Two of these stand in a watch's regulator, one on each side of the hairspring, and mark where its working length begins. The spring is 0.022 mm thick, runs 2.95 mm from the balance's axis and needs about 0.01 mm of play against each pin. From the underside of the 0.2 mm thick steel regulator, the spring lies 0.94 to 1.05 mm down and the balance's spokes 1.40 mm down. The inner pin also acts as the regulator's end stop: it strikes the edges of a fixed slot that spans radii 2.1 to 3.6 mm and the first 0.6 mm of depth. At 200,000 watches a year, that makes 400,000 pins.

A pin that doubles as a stop should be stout, yet two stout holes side by side would all but run into each other. The pin is therefore stepped.

Its body is 0.45 mm thick and its tenon 0.21 mm, pressed into a 0.20 mm hole. With the spring and its play between them, the pins' centres are 0.494 mm apart. The small holes leave 0.29 mm of steel between them; holes of the full 0.45 mm would leave 0.04 mm. The shoulder seats on the regulator's underside and holds the pin square.

The body is 1.15 mm long. It reaches 0.1 mm past the spring and stays 0.25 mm above the spokes.

It is turned from brass C260 bar in one chucking, with 0.05 mm chamfers at both ends to lead in the tenon and the spring.

The part in CadQuery (millimetres):

```python
"""Curb pin."""

import cadquery as cq

TIGHT = 0.01
LEAD = 0.05
CURB_PIN = 0.45
CURB_SEAT = 0.2
CURB_STEPS = [(CURB_PIN, -1.15, 0), (CURB_SEAT + TIGHT, 0, 0.25)]


def rounds(steps):
    body = cq.Workplane("XY")
    for d, start, end in steps:
        step = cq.Workplane("XY", origin=(0, 0, start)).circle(d / 2).extrude(end - start)
        body = body.union(step)
    return body


def lead_in(part, size=LEAD):
    """Chamfers both ends of a shaft."""
    return part.faces("<Z or >Z").edges().chamfer(size)


result = lead_in(rounds(CURB_STEPS))
```
